- Small sprocket at the bottom of a conveyor's drive chain. It turns at 57.9 rpm and must drive a 15-tooth sprocket at 46.3 rpm, in either direction.
- Chain: No. 60, pitch 19.05 mm, rollers 11.91 mm, 12.57 mm between inner plates, plates 17.5 mm high.
- Datum: the chain's middle plane. The shaft is 30 mm, with a shoulder 39.2 mm to one side that the sprocket rests against. The corner at the shoulder has a radius of 0.8 mm.
- Key: 8 × 7 × 40 mm, standing 3 mm out of the shaft, its middle 16.7 mm from the datum toward the shoulder.
- Torque: 114 N m running, 245 N m at starting.
- It must not creep along the shaft, and must be releasable with hand tools through an opening in the case.
- Oiled now and then, in a dusty hall.
- 200 a year.

The speeds fix the teeth: 15 × 46.3 / 57.9 = 12. With so few, each tooth meets the chain often, and dust gets into the oil. So the sprocket is C45 with induction hardened teeth. They are 11.7 mm wide, to run between plates 12.57 mm apart.

The key sets the hub's length. At starting it carries 245 N m / 15 mm = 16.3 kN on 32 × 3 mm of straight flank, or 170 MPa. A 40 mm key needs a hub of about 45 mm, which reaches from the teeth to the shaft's shoulder.

The chain sets the hub's diameter. On a pitch circle of 73.6 mm the link plates reach in to a radius of 28 mm, so a 52 mm hub clears them by 2 mm. It leaves 7.7 mm of metal over the keyway.

Two M8 set screws at 90 degrees, one on the key and one on the shaft, stop it from creeping.

It is turned, its teeth milled and its keyway broached. The bore is ground after hardening, and the part blackened.

The part in OpenSCAD (millimetres):

```openscad
// Drive sprocket.

$fn = 180;

IN = 25.4;

// No. 60 chain
PITCH = 0.75 * IN;
ROLLER = 11.91;
TOOTH = 11.7;

DRIVE_TEETH = 12;
SPROCKET_SEAT_D = 30;
LEAD_IN = 1;  // the bore's chamfer clears the radius at the shaft's shoulder
ROOT_R = 0.8;

// one set screw on the key, one on the shaft, both with thread locker
HUB_D = 52;
HUB_L = 45;
HUB_SCREW = 29;
HUB_TURNS = [0, 90];

// DIN 6885: width, depth in hub
KEY_WIDTH = 8;
KEY_DEPTH = 3.3;

face = TOOTH / 2;
bore = SPROCKET_SEAT_D / 2;

function pitch_radius(teeth) = PITCH / 2 / sin(180 / teeth);

function polar(radius, degrees) = radius * [cos(degrees), sin(degrees)];

function tip_radius(teeth) = PITCH * (0.6 + 1 / tan(180 / teeth)) / 2;

function arc(centre, radius, from, to, steps) =
    [for (i = [0 : steps]) centre + polar(radius, from + (to - from) * i / steps)];

// A gap to ISO 606 on the x axis
module tooth_gap(teeth) {
    seat = 0.505 * ROLLER;
    flank = 0.12 * ROLLER * (teeth + 2);
    half = (140 - 90 / teeth) / 2;
    turn = 0.6 * PITCH / flank * 180 / PI;
    centre = [pitch_radius(teeth), 0];
    hub = centre + polar(seat + flank, 180 - half);

    side = arc(hub, flank, turn - half, -half, 24);
    root = arc(centre, seat, 180 - half, 180 + half, 48);
    end = side[0];

    polygon(concat(
        side,
        [for (i = [1 : len(root) - 2]) root[i]],
        [for (i = [len(side) - 1 : -1 : 0]) [side[i].x, -side[i].y]],
        [[end.x + seat, -end.y], [end.x + seat, end.y]]
    ));
}

module tooth_gaps(teeth) {
    for (i = [0 : teeth - 1])
        rotate(i * 360 / teeth)
            tooth_gap(teeth);
}

// Half the section of plate and hub, its tooth tips chamfered on both sides
module sprocket_section(teeth) {
    tip = tip_radius(teeth);
    // how far a tooth's side chamfer runs across the tooth, and down from its tip
    across = PITCH / 8;
    down = PITCH / 2;
    land = face - across;
    shoulder = tip - down;
    back = face - HUB_L;

    polygon(concat(
        [
            [bore + LEAD_IN, face],
            [shoulder, face],
            [tip, land],
            [tip, -land],
            [shoulder, -face]
        ],
        arc([HUB_D / 2 + ROOT_R, -face - ROOT_R], ROOT_R, 90, 180, 16),
        [
            [HUB_D / 2, back + LEAD_IN],
            [HUB_D / 2 - LEAD_IN, back],
            [bore + LEAD_IN, back],
            [bore, back + LEAD_IN],
            [bore, face - LEAD_IN]
        ]
    ));
}

// The shaft runs along x, the keyway is toward +z
rotate([90, 0, 90])
    difference() {
        rotate_extrude()
            sprocket_section(DRIVE_TEETH);

        linear_extrude(2 * TOOTH, center = true)
            tooth_gaps(DRIVE_TEETH);

        // keyway
        linear_extrude(2 * HUB_L, center = true)
            translate([-KEY_WIDTH / 2, 0])
                square([KEY_WIDTH, bore + KEY_DEPTH]);

        for (turn = HUB_TURNS)
            translate([0, 0, face - HUB_SCREW])
                rotate([0, 0, turn])
                    rotate([-90, 0, 0])
                        cylinder(h = HUB_D, d = 8);  // M8
    }
```
